At each heel strike of a prosthetic foot this piece must cushion the step and pass most of the load, 1,330 N two million times, 2,240 N once and 3,360 N once without breaking, from the lower leaf's tail to the upper leaf's back, even when wet. From the floor under the leg's axis, the tail's top is 10.5 mm up, and from about there the leaf climbs forward at 21°; the upper leaf's back is an arc of 115 mm radius centred 88 mm ahead and 136 mm up; and three stops, 21 mm wide together, stand on the tail 34 mm behind and reach 19 mm up. The heel cup around it is at least 57 mm wide inside, up to a shelf 43.5 mm up with a bay 26 mm wide, open to the front and ending 29 mm behind; 1,500 pieces a year are wanted.

Rubber that meets the upper leaf at a slant slides out when wet. So the rear of this piece is a strut that leans about 40° and meets the arc nearly square, with its foot 0.2 mm from the stops. It is 24 mm wide, which leaves 1 mm each side in the shelf's bay.

In front of it a nose 52 mm wide lies on the climbing leaf, and its front end slopes clear of the upper leaf. A window, open below, parts the two, so that the strut works as a column; they stay joined at the top as one piece. The top is 0.5 mm proud of the arc, so the bumper is squeezed at rest. Late in the step the upper leaf bends up and away, by about 1 mm or more, and lets it go; the stops, the two leaves and the cup then keep it in its place.

I press it in natural rubber of 90 to 95 Shore A, since softer rubber would leave too much of the load to the lower leaf. The mould parts on the middle plane, with 1° of draft to each side.

The part in build123d (millimetres):

```python
"""Heel bumper."""

import math
from build123d import *

THROUGH = 60  # long enough to carry an outline past the bumper
DRAFT, FLANK_DRAFT = 1, 0.6
LENGTH, HEIGHT, HEEL_Y = 270, 194, 50
TOE_Y = HEEL_Y - LENGTH


def slope(y, z, angle):
    """The plane through this place that rises toward the heel by so many degrees."""
    return Plane(Location((0, y, z), (angle, 0, 0)))


def on(plane, along, above=0):
    """(y, z) of a place given in such a plane."""
    place = plane.from_local_coords((0, along, above))
    return place.Y, place.Z


def meet(first, second):
    """(y, z) where two such planes meet."""
    return on(first, (second.origin - first.origin).dot(second.z_dir) / first.y_dir.dot(second.z_dir))


# The lower leaf's front end, its tongue, is curved in an arc about this axis across the foot
ROCKER_Y, ROCKER_R = -155, 160
ROCKER_AXIS = (0, ROCKER_Y, ROCKER_R)


def rocker(angle, above=0):
    """The plane that touches the arc so far above the floor, so many degrees behind its lowest point."""
    return Plane(Pos(*ROCKER_AXIS) * Rot(angle, 0, 0) * Pos(0, 0, above - ROCKER_R))


def rocker_line(start, end, above, ahead=1, behind=1):
    """The side view of that arc between two angles, carried straight on at both ends."""
    first, last = rocker(start, above), rocker(end, above)
    return [on(first, -ahead), (*meet(first, last), ROCKER_R - above), on(last, behind)]


JOINT = slope(-74, 15.2, 17)
SOLE_GRIP = 6.5
TOE_FLOOR_T, TOE_PLAY = 3.7, 0.1
TONGUE_T = 11.4
TONGUE_FALL = 9  # its top falls toward the tip, so that it is evenly stressed
TONGUE_UNDER = TOE_FLOOR_T + TOE_PLAY
TONGUE_TOP = TONGUE_UNDER + TONGUE_T
ARCH_T = 5.6
ARCH_R = 45
ARCH_FALL = slope(-23.5, 12.9, -21)
SADDLE = slope(*on(JOINT, 0, SOLE_GRIP), 11)  # the blade lies in a shallow saddle, which keys it lengthwise
POMMEL = slope(*on(SADDLE, -13), -2)
TAIL_T = 6.5
CUP_TOE, CUP_FLOOR_T = -7, 4
CUP_FLOOR = slope(CUP_TOE, CUP_FLOOR_T, FLANK_DRAFT)
TAIL_TOP = CUP_FLOOR.offset(TAIL_T)
SOLE_TOP = [*rocker_line(TONGUE_FALL, 13, TONGUE_TOP, ahead=50)[:2], (*meet(rocker(13, TONGUE_TOP), POMMEL), 30), (*on(POMMEL, 0), 60),
            (*meet(SADDLE, ARCH_FALL.offset(ARCH_T)), ARCH_R + ARCH_T), (*meet(ARCH_FALL.offset(ARCH_T), TAIL_TOP), 45), on(TAIL_TOP, THROUGH)]
STOP_Y = 34
STOP_PLAY = 0.2
BLADE_TOP = 175
BLADE_FRONT = 10
BLADE_T = 23
BLADE_BACK = BLADE_FRONT + BLADE_T
KNEE_Z = 134
SHANK_LEAN = 22
SHANK = slope(BLADE_FRONT, KNEE_Z, 90 - SHANK_LEAN)
SHANK_BACK = SHANK.offset(-BLADE_T)
BACK_KNEE = [(BLADE_BACK, BLADE_TOP), (*meet(SHANK_BACK, slope(BLADE_BACK, 0, 90)), 50)]
BLADE_REAR = [*BACK_KNEE, (*meet(SHANK_BACK, SADDLE), 115), on(SADDLE, 0)]
BUMPER_W, BUMPER_STEP = 52, slope(-23, 40, 101)
STRUT_W, STRUT_REAR, BUMPER_SQUEEZE = 24, STOP_Y - STOP_PLAY, 0.5
BUMPER_SIDE = [(STRUT_REAR - 12.5, 0), (STRUT_REAR, 12.5, 2), (STRUT_REAR, 24, 12), (1, 68, 0), (-13, 52, 0), (-38, 29, 3), (-38, 0)]
WINDOW, WINDOW_R = [(-15, 3), (16, 3), (-22, 43)], 3


def trace(corners):
    """A side view's line, with its corners rounded."""
    with BuildLine() as line:
        FilletPolyline([c[:2] for c in corners], radius=[c[2] for c in corners[1:-1]])
    return line.wire()


def closed(corners, *points):
    """The face that a side view and some further points enclose."""
    with BuildSketch() as face:
        with BuildLine():
            add(trace(corners))
            Polyline(corners[-1][:2], *points, corners[0][:2])
        make_face()
    return face.sketch


def parallel(corners, distance):
    """The side view so far to the left of this one."""
    ways = [math.atan2(b[1] - a[1], b[0] - a[0]) for a, b in zip(corners, corners[1:])]
    moved = []
    for (y, z, *radius), before, after in zip(corners, [ways[0], *ways], [*ways, ways[-1]]):
        turn = (after - before + math.pi) % math.tau - math.pi
        way, reach = before + turn / 2, distance / math.cos(turn / 2)
        moved.append((y - reach * math.sin(way), z + reach * math.cos(way), *[r - distance * math.copysign(1, turn) for r in radius]))
    return moved


with BuildPart() as bumper:
    with BuildSketch(Plane.YZ):
        add(closed(BUMPER_SIDE))
        add(closed(SOLE_TOP, (SOLE_TOP[-1][0], -1), (SOLE_TOP[0][0], -1)), mode=Mode.SUBTRACT)
        add(closed(parallel(BLADE_REAR, -BUMPER_SQUEEZE), (TOE_Y, 0), (TOE_Y, HEIGHT)), mode=Mode.SUBTRACT)
    extrude(amount=BUMPER_W / 2, taper=DRAFT)
    with BuildSketch(Plane.YZ.offset(STRUT_W / 2)):
        Polygon(*[on(BUMPER_STEP, along, -behind) for along, behind in ((-THROUGH, 0), (THROUGH, 0), (0, 3 * THROUGH))], align=None)
    extrude(amount=BUMPER_W / 2, dir=(1, 0, 0), taper=-DRAFT, mode=Mode.SUBTRACT)
    with BuildSketch(Plane.YZ) as window:
        Polygon(*WINDOW, align=None)
        fillet(window.vertices(), WINDOW_R)
    extrude(amount=BUMPER_W / 2, taper=-DRAFT, mode=Mode.SUBTRACT)
    mirror(about=Plane.YZ)

result = bumper.part
```
